The nose of a remote-controlled mower is closed by a removable panel that carries two work lamps. Heights are above ground, y from the centre line, x rearward from the panel's front, in mm.
- It fits between coated body sides 853.9 apart, whose welding may be out by 1 mm a side.
- M6 screws come through each side at x 14, heights 265 and 362. No nut can be held behind them.
- The hood's front edge is at height 388 on its outer face and 386.4 on its underside. A cross tube starts at x 36.
- Lamps at y ±245, height 322: two M5 studs 80 apart, with a lead gland of 9 between them. Each weighs 0.17 kg.
- In the middle the deck runs ahead and takes the knocks. It lifts until its top is at height 234, below the panel. Further out a tree can reach panel and lamps; a dent there is accepted.
- 300 a year.

As dents are accepted, the panel mainly has to stay flat and carry 0.34 kg of lamps, so 1.9 mm S235 sheet will do. Laser cutting and two bends make it, and powder coat protects it.

I make it 850.7 mm wide. The 1.6 mm left on each side takes up coat and welding error, and a rubber washer at each screw fills it. The ends are folded back 28 mm. That gives the side screws a flange to hold and stays 8 mm short of the cross tube. Holes of 8.7 mm in the flanges take pressed-in M6 nuts, since nobody can reach behind.

Its top edge is at 385 mm, 1.4 mm under the hood. Coat on both takes about 0.2 mm, and M6 screws in 6.6 mm holes let panel and hood shift by 0.3 mm each, so 0.6 mm is left. With the edge at 386 mm the gap would be only 0.4 mm, and they could rub. The lower edge, at 246 mm, stays 12 mm above the lifted deck. Each lamp has two 5.5 mm stud holes and a 10 mm lead hole. There is also a 6 mm hole on the centre line.

The part in CadQuery (millimetres):

```python
"""Front panel."""

import cadquery as cq

T_SKIN = 1.9
T_BODY = 3.04
R_SKIN = 2
CLEAR = {3: 3.4, 5: 5.5, 6: 6.6, 8: 9, 10: 11, 12: 13}  # clearance holes
CLINCH_HOLE = {5: 6.4, 6: 8.7, 8: 10.5}
SIDES = (-1, 1)  # left, right
HALF = 430
INSIDE = HALF - T_BODY  # inner face of a side plate
PANEL_LOW, PANEL_HIGH, PANEL_FLANGE = 246, 388, 28
PANEL_SCREWS = [(14, 265), (14, 362)]
PANEL_HOLE = (0, 298)
HOOD_GAP = 1.6
HOOD_HALF = INSIDE - HOOD_GAP
LAMP_Y, LAMP_Z, LAMP_STUDS, LAMP_LEAD_HOLE = 245, 322, 80, 10


high = PANEL_HIGH - 3  # clears the hood's underside by 1.4, for coat and the play of the screws
height = high - PANEL_LOW

inner = (
    cq.Workplane("XY", origin=(T_SKIN, 0, PANEL_LOW))
    .box(PANEL_FLANGE, 2 * (HOOD_HALF - T_SKIN), height, centered=(False, True, False))
    .edges("|Z and <X")
    .fillet(R_SKIN)
)
panel = (
    cq.Workplane("XY", origin=(0, 0, PANEL_LOW))
    .box(PANEL_FLANGE, 2 * HOOD_HALF, height, centered=(False, True, False))
    .edges("|Z and <X")
    .fillet(R_SKIN + T_SKIN)
    .cut(inner)
)

lamp_holes = (
    cq.Workplane("YZ")
    .pushPoints([(s * LAMP_Y, LAMP_Z) for s in SIDES])
    .circle(LAMP_LEAD_HOLE / 2)
    .extrude(T_SKIN)
)
stud_holes = (
    cq.Workplane("YZ")
    .pushPoints([(s * LAMP_Y + e * LAMP_STUDS / 2, LAMP_Z) for s in SIDES for e in SIDES])
    .circle(CLEAR[5] / 2)
    .extrude(T_SKIN)
)
panel_hole = cq.Workplane("YZ").pushPoints([PANEL_HOLE]).circle(3).extrude(T_SKIN)
screw_holes = (
    cq.Workplane("XZ")
    .pushPoints(PANEL_SCREWS)
    .circle(CLINCH_HOLE[6] / 2)
    .extrude(HALF, both=True)
)

result = panel.cut(lamp_holes).cut(stud_holes).cut(panel_hole).cut(screw_holes)
```
